Fork trucks pass the head of a pallet conveyor, which stands behind a low steel guard, and this part braces the guard's right end to the floor. The guard is 6 mm sheet, 970 mm wide; from its front face and the floor it rises upright to 310 mm, leans back to 33 mm at a height of 452, and ends 205 mm back at 532, and it has its own floor screws in front. A truck's nudge puts 5 kN on this end, 400 mm up and square to the front; two 16 mm concrete screws fit 526 mm from the guard's middle, 32 and 180 mm behind its front face, and ten are needed a year.

The push tries to fold the guard backward, so the brace stands edge-on to it. One sheet of 15 mm S235, laser-cut and bent once, makes both the upright and its foot, and welds to the 6 mm guard.

The upright fills the space behind the guard: its front and top edges follow the guard's inner face, so one weld runs along the whole profile. At the floor it is about 199 mm deep. A push of 5 kN at 400 mm gives 2 kN m, and 2 × 10⁶ / (15 × 199² / 6) = 20 MPa.

Its outer face lies 8 mm inside the guard's end, which leaves a corner for the weld. The foot turns outward to 556 mm from the middle, where the concrete screws can be driven from above through 17.5 mm holes. The bend has an inside radius of 28 mm, as sheet this thick needs, and ends 12 mm short of the holes, so they are drilled after bending. The guard's designer is asked for screws here at least 9 mm longer than in the guard's own 6 mm sheet, so that they reach as deep into the concrete. The weld also passes load to the guard's own front screws. Cut edges are broken by 0.3 mm.

The foot sets the sheet's thickness. The brace tips about its rear edge, 173 mm behind the front screw, and without help from the guard's own screws it pulls that screw with 2 × 10⁶ / 173 = 11.6 kN. The pull acts 49 mm outside the upright, and in a foot as thin as the guard, even spread over its whole depth, it would give 11 600 × 49 / (199 × 6² / 6) = 476 MPa, twice the 235 MPa at which S235 yields. In truth the pull enters at one screw, 26 mm from the foot's front edge, and spreading at 45° it reaches the upright over only 26 + 49 = 75 mm. There a 12 mm sheet would still see 316 MPa; 15 mm brings the foot down to 11 600 × 49 / (75 × 15² / 6) = 202 MPa.

The model, in CadQuery:

```python
"""Right guard side."""

import cadquery as cq

CLEAR = {3: 3.2, 4: 4.5, 5: 5.5, 6: 6.6, 8: 9, 10: 11, 12: 13.5, 16: 17.5, 20: 22}  # ISO 273
EDGE_BREAK = 0.3  # brushed onto the cut edges of covers, guards, trays and lane frames, which hands and cables meet


def grid(xs, ys):
    return [(x, y) for x in xs for y in ys]


GUARD_W = 970
GUARD_T = 6
GUARD_R = 8
GUARD_LINE = ((-117, GUARD_T), (0, GUARD_T), (0, 310), (33, 452), (205, 532))
GUARD_SIDE_X, GUARD_FOOT_X = GUARD_W / 2 - 8, 556
GUARD_SIDE_T, GUARD_SIDE_R = 15, 28  # the foot bears the front screw's pull, 49 outside the upright
GUARD_SIDE_HOLES = grid([526], (32, 180))

back, top = GUARD_LINE[-1]
outer_x = GUARD_SIDE_X - GUARD_SIDE_T

# the room under the guard
room = (
    cq.Workplane("YZ")
    .polyline([(0, -top), (2 * back, -top), (2 * back, top), *GUARD_LINE[:1:-1]])
    .close()
    .offset2D(-GUARD_T, "intersection")
    .extrude(GUARD_FOOT_X)
    .edges("|X")
    .edges(cq.selectors.BoxSelector((0, 0, 0), (GUARD_FOOT_X, back / 2, top)))
    .fillet(GUARD_R)
)

side = (
    cq.Workplane("XZ")
    .polyline([
        (outer_x, top),
        (outer_x, 0),
        (GUARD_FOOT_X, 0),
        (GUARD_FOOT_X, GUARD_SIDE_T),
        (GUARD_SIDE_X, GUARD_SIDE_T),
        (GUARD_SIDE_X, top),
    ])
    .close()
    .extrude(-back)
    .edges(cq.selectors.NearestToPointSelector((GUARD_SIDE_X, back / 2, GUARD_SIDE_T)))
    .fillet(GUARD_SIDE_R)
    .edges(cq.selectors.NearestToPointSelector((outer_x, back / 2, 0)))
    .fillet(GUARD_SIDE_R + GUARD_SIDE_T)
    .intersect(room)
)

# the outline on both faces of the sheet, without the bend lines and the edges across the thickness
side = (
    side.edges("(not |Y) or >X")
    .filter(lambda e: abs(e.Length() - GUARD_SIDE_T) > 0.01)
    .chamfer(EDGE_BREAK)
)

# drilled after bending; round holes stay as they are cut
holes = cq.Workplane("XY").pushPoints(GUARD_SIDE_HOLES).circle(CLEAR[16] / 2).extrude(GUARD_SIDE_T)

result = side.cut(holes)
```
